Water must not get into a servo motor where its power wires pass from a plastic cable outlet into an aluminium end shield. This gasket seals that joint to IP65.

Datum: the middle of the outlet's base, x along the shaft toward its tip, y across.

- The shield's milled seat ends at x = −1; the outlet's rear edge is at x = −10.5.
- Two feet of the outlet stand on the seat from x = −10.4 to −2.4, beginning at y = ±7.7. They hold a gap of 0.65 between base and seat.
- The wires go through a slot 3.5 × 8.8, long across the shaft, centred at x = −5.75, y = 0.

The joint reaches about 95 °C. It is closed by two small M2 screws, so the sealing force must be low. People place the gasket by hand, 12,000 times a year.

Two M2 screws can't squeeze solid rubber evenly, so I use soft, closed-cell silicone foam, which also stands the heat. It is self-adhesive, so it stays on the outlet while the wires are threaded.

The sheet is 1 mm thick. In the 0.65 gap it is squeezed by 35%, and the outlet's feet set this, not the person with the screwdriver.

The outline is 9.5 × 14.9 with R0.8 corners. It lies wholly on the milled seat and stops 0.25 short of each foot, so no foam gets trapped under them. The hole matches the 3.5 × 8.8 slot and leaves 3 mm of land all round.

A steel-rule die cuts outline and slot in one stroke.

The model, in build123d:

```python
"""Power gasket."""

from functools import cache
from build123d import *

FRONT_L = 12
HOUSING_L = 55
HOUSING_Z = -FRONT_L - HOUSING_L
GASKET_T = 1
FOOT_REACH = 2.3
FOOT_PLAY = 0.25
SLOT_W = 3.5  # of the slot in the end shield, which passes the power wires with their contacts and earth tag
OUTLET_EDGE_R = 0.8
POWER_OUTLET = dict(z=-66, length=21, width=25, height=11.9, cut=(0, 0), end_r=1.5, back=7, screw=(-4.7, 10), recess=5.4, cable=(10.5, 0, 5.4), heading=0,
                    slot=(-71.75, 8.8), wires=0)


def outline(points, plane=Plane.XY):
    """A closed sketch through the points; a third number rounds that corner."""
    with BuildSketch(plane) as sketch:
        Polygon(*[p[:2] for p in points], align=None)
        for p in points:
            if len(p) > 2:
                fillet(sketch.vertices().sort_by_distance((p[0], p[1], 0))[0], p[2])
    return sketch.sketch


def both_sides(half):
    return half + [(u, -v, *r) for u, v, *r in half[::-1]]


POWER_SEAT_END = HOUSING_Z - POWER_OUTLET["z"]  # where the rear shield's milled seat ends under the power outlet


def wire_hole(outlet):
    """Where the wires go down into the casting, from the middle of the outlet's base."""
    return outlet["slot"][0] - outlet["z"], outlet["wires"]


def gasket(outlet, plan):
    with BuildPart() as sheet:
        with BuildSketch():
            add(plan)
            with Locations((wire_hole(outlet)[0], 0)):
                SlotOverall(outlet["slot"][1], SLOT_W, rotation=90, mode=Mode.SUBTRACT)
        extrude(amount=GASKET_T)
    return sheet.part


@cache
def make_power_gasket():
    """It lies between the feet, wholly on the rear shield's milled seat. Drawn unsqueezed; z = 0 is the seat, 0.65 below the outlet's base."""
    rear, side = -POWER_OUTLET["length"] / 2, POWER_OUTLET["screw"][1] - FOOT_REACH - FOOT_PLAY
    return gasket(POWER_OUTLET, outline(both_sides([(POWER_SEAT_END, side, OUTLET_EDGE_R), (rear, side, OUTLET_EDGE_R)])))


result = make_power_gasket()
```
